Front half of a hand-held teaching panel for a robot, 300 a year. It's held in one hand, by the keys' end, and keyed with the other. Zero is the panel's centre in the plane where the halves meet; y runs up, z toward the user.

- Display 76 x 61 x 3.5 mm at y 63; 70 x 53 mm must be seen.
- Key board 64 x 108 x 1.6 mm at y -27, top at z 5. A rubber keymat on it reaches z 9. Both need locating sideways.
- Key tops stand at z 14, 2 mm proud.
- Keys 12.5 x 10 mm: x ±7.7 and ±23.1 at y -36, -48, -60, -72; x ±23.1 at y 18.5; x 23.1 at y -23.8, -10, 3.8.
- One key 19 x 10 mm at (0, 18.5).
- Nine keys round (-7.7, -10), pitch 15.4 x 13.8 mm: middle 14 x 14 mm, others 9 x 8 mm.
- Six 2.9 mm tapping screws enter from behind, to z 6.5, at (±28, -88), (±44, 32), (±44, 86).

Thirty-one key holes, a window and a rounded skin would take long to machine, so the shell is moulded in ABS. Every opening faces the user and the walls have 1 degree of draft, so a plain two-plate mould will do. The window and the key holes have the same 1 degree, because straight ones would scrape on the steel as the shell comes off the core. It widens them by 0.05 mm a side through the 3 mm wall, toward the inside, so the gaps that the user sees stay narrow.

The wall is 3 mm and the shell 12 mm deep. That puts the ceiling at z 9, on the keymat, and leaves the keys 2 mm proud.

The contents shape the outline. The upper part is 111 mm wide, because the screw bosses, 6 mm across at x ±44, must stand beside the display. Below, only the 64 mm board needs room, so the shell narrows to 80 mm for the hand. It's 208 mm long.

The bosses have 2.45 mm cores for the screws. Ribs round the board leave it about 0.2 mm a side and cover 1.2 mm of its edge. The window is 70 x 53 mm, which leaves a ledge of 3 to 4 mm to stick the display to. On the bare ledge it couldn't lie flat, because the 5 mm rounding inside the shell's upper end would catch its two upper corners by 0.1 to 0.2 mm. So it's stuck on with double-sided tape 0.3 mm thick, which holds it at least 0.1 mm clear. The tape goes 3 mm wide round the window, so that it doesn't climb the rounding itself. Key holes are 0.3 mm larger than the keys all round at the face, where they're narrowest, so the keys don't rub.

CAD program (CadQuery, mm):

```python
"""Pendant front. With the screen's window and a hole for each key."""

import math
import cadquery as cq


def sin(degrees):
    return math.sin(math.radians(degrees))


BOARD_T = 1.6
PENDANT_HALF, GRIP_HALF, PENDANT_L, SHOULDER_Y, WAIST_Y, CROWN = 55.5, 40, 208, 20, -6, 7
FRONT_H, SHELL, DRAFT = 12, 3, 1  # depths
SCREEN = (70, 53)
SCREEN_Y = 63
KEY_SIZE = (12.5, 10)
KEY_COLUMNS = (-23.1, -7.7, 7.7, 23.1)
KEY_ROWS = (-36, -48, -60, -72)
JOG_AT, JOG_PITCH, FUNCTION_Y = (-7.7, -10), (15.4, 13.8), 18.5
KEYS = [  # x, y, width, height
    *[(x, y, *KEY_SIZE) for y in KEY_ROWS for x in KEY_COLUMNS],
    *[(x, FUNCTION_Y, width, KEY_SIZE[1]) for x, width in ((KEY_COLUMNS[0], KEY_SIZE[0]), (0, 19), (KEY_COLUMNS[3], KEY_SIZE[0]))],
    *[(KEY_COLUMNS[3], JOG_AT[1] + j * JOG_PITCH[1], *KEY_SIZE) for j in (-1, 0, 1)],
    *[(JOG_AT[0] + i * JOG_PITCH[0], JOG_AT[1] + j * JOG_PITCH[1], *((9, 8) if i or j else (14, 14))) for i in (-1, 0, 1) for j in (-1, 0, 1)],
]
KEYPAD, KEYPAD_Y = (64, 108), -27
MAT_T = 4
KEYPAD_Z = FRONT_H - SHELL - MAT_T
SHELL_BOSSES = [(side * x, y) for side in (-1, 1) for x, y in ((28, -88), (44, 32), (44, 86))]


def pendant_body(inset, depth, rounding):
    """One half of the pendant's shape, `inset` inside its skin: a wide head over a narrow grip, with crowned ends."""
    end, head, grip = PENDANT_L / 2 - inset, PENDANT_HALF - inset, GRIP_HALF - inset
    waist, shoulder = WAIST_Y + inset / 4, SHOULDER_Y + inset / 4
    plan = (
        cq.Sketch()
        .segment((18, -end), (grip, CROWN / 2 - end))
        .segment((grip, waist))
        .segment((head, shoulder))
        .segment((head, end - CROWN))
        .arc((0, end), (-head, end - CROWN))
        .segment((-head, shoulder))
        .segment((-grip, waist))
        .segment((-grip, CROWN / 2 - end))
        .segment((-18, -end))
        .close()
        .assemble()
        # waist and shoulders
        .vertices(cq.selectors.BoxSelector((-100, -50, -1), (100, 50, 1)))
        .fillet(30)
        .reset()
        # corners of the head, then of the grip
        .vertices(">Y")
        .fillet(10 - inset)
        .reset()
        .vertices(cq.selectors.BoxSelector((-100, 1 - end, -1), (100, -80, 1)))
        .fillet(10 - inset)
        .reset()
        .vertices("<Y")
        .fillet(20)
        .reset()
    )
    return (
        cq.Workplane("XY")
        .placeSketch(plan)
        .extrude(depth, taper=DRAFT)
        .faces(">Z")
        .edges()
        .fillet(rounding - inset)
    )


def bosses(d, z, length):
    """Moulded posts or wells, d across at the root."""
    return (
        cq.Workplane("XY", origin=(0, 0, z))
        .pushPoints(SHELL_BOSSES)
        .circle(d / 2)
        .extrude(length, taper=DRAFT)
    )


def opening(x, y, width, height, radius):
    """A rounded hole through the front, of this size at the face and wider inside by its draft."""
    flare = SHELL * sin(DRAFT)
    inside = cq.Sketch().rect(width + 2 * flare, height + 2 * flare).vertices().fillet(radius + flare).reset()
    face = cq.Sketch().rect(width, height).vertices().fillet(radius).reset()
    return (
        cq.Workplane("XY", origin=(x, y, FRONT_H - SHELL))
        .placeSketch(inside, face.moved(cq.Location(cq.Vector(0, 0, SHELL))))
        .loft()
    )


ceiling = FRONT_H - SHELL
shell = (
    pendant_body(0, FRONT_H, 8)
    .cut(pendant_body(SHELL, ceiling, 8))
    .union(bosses(6, ceiling + 1, -(ceiling + 1)))
    .cut(bosses(2.45, 0, ceiling))
)

# ribs that locate the board
rib_plane = cq.Workplane("XY", origin=(0, KEYPAD_Y, ceiling + 1))
rib_l = KEYPAD_Z - BOARD_T - ceiling - 0.6
shell = shell.union(
    rib_plane.rarray(KEYPAD[0] + 2, KEYPAD[1] - 50, 2, 2).rect(1.8, 10).extrude(rib_l, taper=DRAFT)
)
shell = shell.union(
    cq.Workplane("XY", origin=(0, KEYPAD_Y, ceiling + 1))
    .rarray(1, KEYPAD[1] + 2, 1, 2)
    .rect(30, 1.8)
    .extrude(rib_l, taper=DRAFT)
)

shell = shell.cut(opening(0, SCREEN_Y, *SCREEN, 1.5))  # the display is taped behind it, 0.3 below the ceiling
for x, y, width, height in KEYS:
    shell = shell.cut(opening(x, y, width + 2 * 0.3, height + 2 * 0.3, 2 + 0.3))

result = shell
```
